Design the walking surface under an exoskeleton's foot, 20 a year for left and right feet, used on indoor floors with up to 900 N on one foot. It lies under an 8 mm foam midsole. From the ankle hinge's middle, in mm inboard and forward, the midsole's corners are (198, 150), (-4, 150), (-4, 64), (-22, 50), (-22, -125), (56, -125), (82, -86), (148, -86) and (198, -26), rounded to 12 mm. Screws in the foot plate above must stay in reach: M4 with 7.6 mm heads at 6 and 188 inboard, each 83 and 141 forward, and at 1 outboard, 85 and 115 behind; M5 with 9.5 mm heads at 7.5 either side, 34 forward and behind. An instep strap crosses in a window of the midsole, 34 to 156 inboard and 36.5 to 85.5 forward, and must not rub on the floor.

Grip and wear ask for rubber; the foam above already cushions the step. A 2 mm sheet is enough, cut flat and glued on, and can be peeled off and replaced when worn.

It follows the midsole's outline, so no edge stands out to catch on the floor. Over the strap's window the rubber is left whole and shields the webbing from below.

Six 9 mm holes clear the M4 heads. Each pair of M5 screws shares one slot of 26 × 11 mm, since two separate holes would leave only a thin strip between them. What the screws hold can thus be changed without ungluing the sole. The narrowest rim, between the front M4 holes and the rounded corners, is 3.9 mm.

The sheet has no top or bottom, so one shape serves both feet: it is turned over for the other side.

CAD program (build123d, mm):

```python
"""Tread, as it lies under the left foot. The origin is below the ankle hinge's middle, halfway through the sheet; X runs outboard and Y to the rear, so the brief's inboard and forward measures are negative here."""

from build123d import *

RIGHT, LEFT = SIDES = (-1, 1)
TREAD_T = 2
FOOT_OUTLINE, FOOT_R = [(-198, -150), (4, -150), (4, -64), (22, -50), (22, 125), (-56, 125), (-82, 86), (-148, 86), (-198, 26)], 12
BRACKET_SCREWS = [(x, y) for x in (-7.5, 7.5) for y in (-34, 34)]
TOE_Y = -112
LUG_X = (-6, -188)
LUG_L = 68
LUG_POST = 10
HEEL_AT = (-16, 100)
HEEL_SCREWS = [(17, -15), (17, 15)]  # from HEEL_AT


def outline(plane, points, r=0):
    if sum(a[0] * b[1] - a[1] * b[0] for a, b in zip(points, [*points[1:], points[0]])) < 0:
        points = points[::-1]
    with BuildSketch(plane) as s:
        Polygon(*points, align=None)
        if r:
            fillet(s.vertices(), r)
    return s.sketch


LUG_SCREWS = [(x, TOE_Y + s * (LUG_L - LUG_POST) / 2) for x in LUG_X for s in SIDES]
BLOCK_SCREWS = [(HEEL_AT[0] + x, HEEL_AT[1] + y) for x, y in HEEL_SCREWS]


def sole_outline():
    """Its openings keep the screws under the foot plate in reach."""
    with BuildSketch() as s:
        add(outline(Plane.XY, FOOT_OUTLINE, FOOT_R))
        with Locations(*LUG_SCREWS, *BLOCK_SCREWS):
            Circle(4.5, mode=Mode.SUBTRACT)
        with Locations(*{(0, y) for _, y in BRACKET_SCREWS}):
            SlotOverall(26, 11, mode=Mode.SUBTRACT)
    return s.sketch


with BuildPart() as p:
    extrude(sole_outline(), TREAD_T / 2, both=True)

result = p.part
```
